Between a robot's roll reducer and its forearm sits an adapter that turns with both. With the reducer's output face as zero and forward positive, that face has a 119.96 mm outside pilot and ten M8 threads on an 84 mm circle. A rubber dirt seal, 154 mm across, needs backing at −3 mm. The forearm's flange, 166 mm across, seats at 23 mm with a 108 mm bore, 5 mm deep, and sixteen M6 screws on a 148 mm circle. A separately driven shaft runs through the middle; its 38 mm seal track spans 1 to 21 mm, and a 38 x 52 x 7 mm lip seal must keep grease out of the forearm. Old grease leaves the reducer through a port 42 mm off the axis, midway between two M8 threads, and must reach the outside. On the side opposite the port, an 8 mm pin 42 mm off the axis clocks the reducer's joint, and another, 70 mm off, the forearm's. The gauge that zeroes the roll axis needs a 6 mm reamed hole in the rim at 7 mm, a quarter turn clockwise from the port as seen from the forearm. Tilt reaches 2,100 N m. Build rate: 300 a year.

Two screw circles of different size have to meet within 23 mm, so I use a stepped disc, turned from C45 bar.

Its back has a 120 mm recess, 3 mm deep, that centres on the reducer; the rim round it backs the dirt seal. A 107.96 mm spigot, 4 mm long, centres the forearm.

The web under the M8 heads is 15 mm thick, inside a 100 mm recess that hides the heads from the forearm. Grease can creep along the reducer's joint into the M8 holes, so the heads are set in liquid gasket. Tilt pulls the worst M8 with 4 x 2,100/(10 x 0.084) = 10 kN and the worst M6 with 3.5 kN. The M6 threads are 15 mm deep in solid rim.

The lip seal presses into a 52 mm seat, and a 44 mm bore behind it clears the shaft's track by 3 mm. A short axial hole meets a radial one that ends in an M10 thread, so old grease leaves at the rim. Reamed holes take the pins that clock both joints, and one in the rim takes the gauge.

The part in build123d (millimetres):

```python
"""Forearm adapter. z runs forward along the roll axis; the reducer's output face, the brief's zero, lies at z = 243."""

from math import cos, radians, sin, tan
from typing import NamedTuple
from build123d import *

class Holes(NamedTuple):
    """Like holes in one face. kind: drill, tap, ream, spot (flat bottom) or sink (90 degrees)."""
    way: str
    level: float
    at: list
    d: float
    depth: float
    kind: str = "drill"
    through: bool = False


class Bore(NamedTuple):
    """Round milled seats. cored: the opening that is there before; lead: the chamfer at the mouth."""
    way: str
    level: float
    at: list
    d: float
    depth: float
    cored: float = 0
    lead: float = 0


class Facing(NamedTuple):
    """A milled face about a centre. size: a diameter, or length and width; inner: the opening in a round one."""
    way: str
    level: float
    at: tuple
    size: object
    inner: float = 0
    cutter: float = 63
    stock: float = 3


class Turned(NamedTuple):
    """A round piece along z: its outside and its bore as (radius, z), and the chamfer on its edges."""
    outside: list
    inside: list = None
    edge: float = 0.5


class Reducer(NamedTuple):
    """A cycloidal reducer along z; z = 0 is the face on which its case is bolted down."""
    case: list
    carrier: Turned
    case_holes: Holes
    carrier_holes: Holes
    bearings: tuple
    bearing: tuple
    o_rings: tuple
    input_wall: tuple = ()


def polar(radius, angle, centre=(0, 0)):
    return centre[0] + radius * cos(radians(angle)), centre[1] + radius * sin(radians(angle))


def circle_of(count, diameter, centre=(0, 0), first=None):
    first = 180 / count if first is None else first
    return [polar(diameter / 2, first + 360 * k / count, centre) for k in range(count)]


def three_groups(diameter, first, spread):
    """Carrier screws stand in the three gaps between a reducer's cranks."""
    return [polar(diameter / 2, first + 120 * k + a) for k in range(3) for a in spread]


def oblong(u0, u1, v0, v1, radius=0):
    return [(u0, v0, radius), (u1, v0, radius), (u1, v1, radius), (u0, v1, radius)]


def steps(start, *lands):
    """(radius, z) along a stepped shaft or bore: from start, each land is (diameter, z where it ends)."""
    starts = [start] + [z for _, z in lands]
    return [p for z0, (d, z1) in zip(starts, lands) for p in ((d / 2, z0), (d / 2, z1))]


def dowel_hole(way, level, at, d):
    """Takes one half of a dowel that is twice as long as thick."""
    return Holes(way, level, [at], d, d + 1, "ream")


def zero_hole(way, level, at):
    """An axis is zeroed with a two-pin gauge, which enters a reamed hole in each of its two links."""
    return Holes(way, level, [at], 6, 10, "ream")


SLIP = 0.04
SNUG = 0.01
WAYS = {"+X": (1, 0, 0), "-X": (-1, 0, 0), "+Y": (0, 1, 0), "-Y": (0, -1, 0), "+Z": (0, 0, 1), "-Z": (0, 0, -1)}
PITCH = {3: 0.5, 4: 0.7, 5: 0.8, 6: 1, 8: 1.25, 10: 1.5, 12: 1.75, 16: 2, 20: 2.5}
CLEAR = {3: 3.4, 4: 4.5, 5: 5.5, 6: 6.6, 8: 9, 10: 11, 12: 13.5, 16: 17.5, 20: 22}
J4_SEAL = (120, 140, 7.5)
ROOT_SEAL = (38, 52, 7)
J4_PILOT = 152
REDUCERS = {
    "J1": Reducer(steps(-22, (320 - SLIP, 0), (368, 26), (320, 70)), Turned(steps(-25, (290 - SLIP, 79)), steps(-25, (68 + SLIP, 8), (106, 10), (115 - SNUG, 79))),
                  Holes("+Z", 26, circle_of(24, 344), CLEAR[12], 26, through=True),
                  Holes("-Z", -25, three_groups(262, 30, (-32.5, -19.5, -6.5, 6.5, 19.5, 32.5)), CLEAR[12], 104, through=True), (-16, 46), (290, 312, 18), (324, 234)),
    "J2": Reducer(steps(-50, (250, -18), (264 - SLIP, 0), (312, 26), (262, 40)), Turned(steps(-46, (228 - SLIP, 48)), steps(-46, (58, -12), (36, 48))),
                  Holes("+Z", 26, circle_of(16, 290), CLEAR[12], 26, through=True),
                  Holes("+Z", 48, three_groups(170, 60, (-18, 0, 18)), 16, 28, "tap"), (-44, 18), (228, 244, 16), (268, 208)),
    "J3": Reducer(steps(-34, (188, -12), (200 - SLIP, 0), (240, 20), (198, 32)), Turned(steps(-30, (172 - SLIP, 40)), steps(-30, (28, 40))),
                  Holes("+Z", 20, circle_of(16, 222), CLEAR[10], 20, through=True),
                  Holes("+Z", 40, three_groups(132, 60, (-17, 0, 17)), 12, 23, "tap"), (-28, 16), (172, 184, 12), (203, 158), [(96, -31)]),
    "J4": Reducer(steps(-18, (J4_PILOT - SLIP, 0), (186, 12), (160, 66)), Turned(steps(-14, (112, -11), (100 - SLIP, 57), (J4_SEAL[0] - SLIP, 75)), steps(-14, (67, 62), (62, 75))),
                  Holes("+Z", 12, circle_of(16, 175), CLEAR[5], 12, through=True),
                  Holes("+Z", 75, circle_of(10, 84), 8, 18, "tap"), (-11, 32), (100, 140, 25), (158, 108), [(66.1, -15), (134, -11)]),
    "J5": Reducer(steps(-31, (107, -22), (150, -10), (176, 0), (140 - SLIP, 32)), Turned(steps(-20, (104 - SLIP, 36), (66 - SLIP, 39)), steps(-20, (36.1, 22), (50, 39))),
                  Holes("-Z", -10, circle_of(16, 163), CLEAR[5], 10, through=True),
                  Holes("-Z", -20, [polar(41, a) for a in range(-135, 136, 30)], CLEAR[6], 56, through=True), (-8, 18), (104, 122, 10), (144, 90), [(36.1, -27), (99, -21)]),
    "J6": Reducer(steps(-3, (100 - SLIP, 0), (140, 10), (116, 32)), Turned(steps(9, (88 - SLIP, 36)), steps(9, (25, 36))),
                  Holes("+Z", 10, circle_of(12, 128), CLEAR[5], 10, through=True),
                  Holes("+Z", 36, circle_of(6, 44), 8, 14, "tap"), (10, 22), (88, 106, 8), (106, 28), [(44, 2), (24.1, 8)]),
}
OUTPUT_DOWELS = {"J1": ((0, 131), 12), "J2": ((-62, 0), 16), "J3": ((-48, 0), 12), "J4": ((42, 0), 8), "J5": (polar(40, 160), 6), "J6": ((22, 0), 6)}  # place and diameter
J4_DRAIN_AT, DRAIN_WAY = (-42, 0), 6  # through the carrier into the forearm adapter
ADAPTER = Turned(steps(240, (166, 266), (108 - SLIP, 270)), steps(240, (J4_SEAL[0], 243), (44, 251), (ROOT_SEAL[1], 258), (100, 270)), 1)
ROOT_SCREWS = circle_of(16, 148)
ROOT_DOWEL = ((70, 0), 8)
ADAPTER_WORK = [Holes("+Z", 258, REDUCERS["J4"].carrier_holes.at, CLEAR[8], 15, through=True), Holes("+Z", 266, ROOT_SCREWS, 6, 15, "tap"),
                dowel_hole("-Z", 243, *OUTPUT_DOWELS["J4"]), dowel_hole("+Z", 266, *ROOT_DOWEL), zero_hole("+Y", 83, (0, 250))]  # dowels, and the hole that zeroes J4 at 90 degrees
J4_DRAIN = Holes("-X", -83, [(0, 251)], 10, 14, "tap")
J4_DRAIN_WAYS = [Holes("-Z", 243, [J4_DRAIN_AT], DRAIN_WAY - 1, 8), J4_DRAIN._replace(d=DRAIN_WAY, depth=45, kind="drill"), J4_DRAIN]


def point(way, level, at=(0, 0)):
    coordinates = list(at[:2])
    coordinates.insert("XYZ".index(way[1]), level)
    return Vector(*coordinates)


def spot(way, level, at=(0, 0)):
    """A frame on a face, its z out of that face."""
    return Location(Plane(point(way, level, at), WAYS["+Y" if way[1] == "X" else "+X"], WAYS[way]))


def seen_from(frame, place):
    return (frame.inverse() * Pos(place)).position


def contour(corners):
    """The closed wire through corners (x, y) or (x, y, radius)."""
    spots, turns, edges = [Vector(*c[:2]) for c in corners], [], []
    for k, here in enumerate(spots):
        radius = corners[k][2] if len(corners[k]) > 2 else 0
        back, on = (spots[k - 1] - here).normalized(), (spots[(k + 1) % len(spots)] - here).normalized()
        half = radians(back.get_angle(on)) / 2
        turns.append([here + back * (radius / tan(half)), here + (back + on).normalized() * (radius / sin(half) - radius), here + on * (radius / tan(half))] if radius else [here])
    for turn, following in zip(turns, turns[1:] + turns[:1]):
        if len(turn) == 3:
            edges.append(Edge.make_three_point_arc(*turn))
        if (following[0] - turn[-1]).length > 1e-6:
            edges.append(Edge.make_line(turn[-1], following[0]))
    return Wire(edges)


def anticlockwise(corners):
    area = sum(a[0] * b[1] - a[1] * b[0] for a, b in zip(corners, corners[1:] + corners[:1]))
    return corners if area > 0 else corners[::-1]


def sketch_of(corners):
    return Face(contour(anticlockwise(corners)))


def block(way, start, end, corners, draft=0, edge=0, heel=0):
    """An outline drawn out along a way, with draft; edge and heel round its far and its near rim."""
    frame = spot(way, start)
    flat = [(*tuple(seen_from(frame, point(way, start, c)))[:2], *c[2:]) for c in corners]
    with BuildPart() as part:
        extrude(sketch_of(flat), abs(end - start), taper=draft)
        for radius, which in ((edge, -1), (heel, 0)):
            if radius:
                fillet(part.faces().sort_by(Axis.Z)[which].edges(), radius)
    return frame * part.part


def round_body(way, centre, outline, closed=False):
    """An outline of (radius, level) turned about an axis."""
    corners = outline if closed else [(0, outline[0][1]), *outline, (0, outline[-1][1])]
    with BuildPart() as part:
        revolve(Plane.XZ * sketch_of(corners), Axis.Z)
    return spot("+" + way[1], 0, centre) * part.part


def about(centre, length, width, radius):
    return oblong(centre[0] - length / 2, centre[0] + length / 2, centre[1] - width / 2, centre[1] + width / 2, radius)


def lathe_outline(piece):
    """The half section of a round piece, anticlockwise, each outer corner chamfered."""
    inside = piece.inside or [(0, piece.outside[0][1])]
    if inside[-1][1] < piece.outside[-1][1]:
        inside = inside + [(0, inside[-1][1])] * bool(inside[-1][0]) + [(0, piece.outside[-1][1])]
    corners, outline = [Vector(*p) for p in piece.outside + inside[::-1]], []
    for before, here, after in zip(corners[-1:] + corners, corners, corners[1:] + corners[:1]):
        back, on = before - here, after - here
        if here.X and on.cross(back).Z > 0 and back.get_angle(on) < 100:
            size = min(piece.edge, 0.4 * back.length, 0.4 * on.length)
            outline += [here + back.normalized() * size, here + on.normalized() * size]
        else:
            outline.append(here)
    return [(p.X, p.Y) for p in outline]


def half_section(piece):
    return Plane.XZ * sketch_of(lathe_outline(piece))


def drilled(holes):
    """Diameter and depth of the drill that goes ahead of a tap or a reamer."""
    if holes.kind == "tap":
        return round(holes.d - PITCH[holes.d] + 0.01, 1), holes.depth + 3 * PITCH[holes.d]
    return round(holes.d) - 0.2, holes.depth + 0.6


def cutter(feature):
    """What one machined feature takes away, about its own frame."""
    if isinstance(feature, Facing):
        if isinstance(feature.size, tuple):
            return block("+Z", 0, feature.stock + 1, about((0, 0), *feature.size, feature.cutter / 2))
        return round_body("+Z", (0, 0), oblong(feature.inner / 2, feature.size / 2, 0, feature.stock + 1), closed=True)
    radius, depth = feature.d / 2, feature.depth
    outline = [(radius, -depth), (radius, 1)]
    if isinstance(feature, Bore):
        if feature.lead:
            outline = [(radius, -depth), (radius, -feature.lead), (radius + feature.lead, 0), (radius + feature.lead, 1)]
    elif feature.kind == "sink":
        outline = [(1, 1 - radius), (radius, 0), (radius, 1)]
    elif feature.through:
        outline = [(radius, -depth - 1), (radius, 1)]
    elif feature.kind in ("tap", "ream"):
        drill, deep = drilled(feature)
        outline = [(0.1, -deep - 0.3 * drill), (drill / 2, -deep), (drill / 2, -depth), *outline]
    elif feature.kind == "drill":
        outline = [(0.1, -depth - 0.3 * feature.d), *outline]
    return round_body("+Z", (0, 0), outline)


def spots(feature):
    return [spot(feature.way, feature.level, at) for at in ([feature.at] if isinstance(feature, Facing) else feature.at)]


def machine(*features):
    """Cuts faces, seats and holes in the part that is being built."""
    for large in (True, False):
        tools = [frame * tool for feature in features if isinstance(feature, Holes) != large for tool in [cutter(feature)] for frame in spots(feature)]
        if tools:
            add(tools, mode=Mode.SUBTRACT)


def turned(piece, *features):
    with BuildPart() as part:
        revolve(half_section(piece), Axis.Z)
        machine(*features)
    return part.part


result = turned(ADAPTER, *ADAPTER_WORK, *J4_DRAIN_WAYS)
```
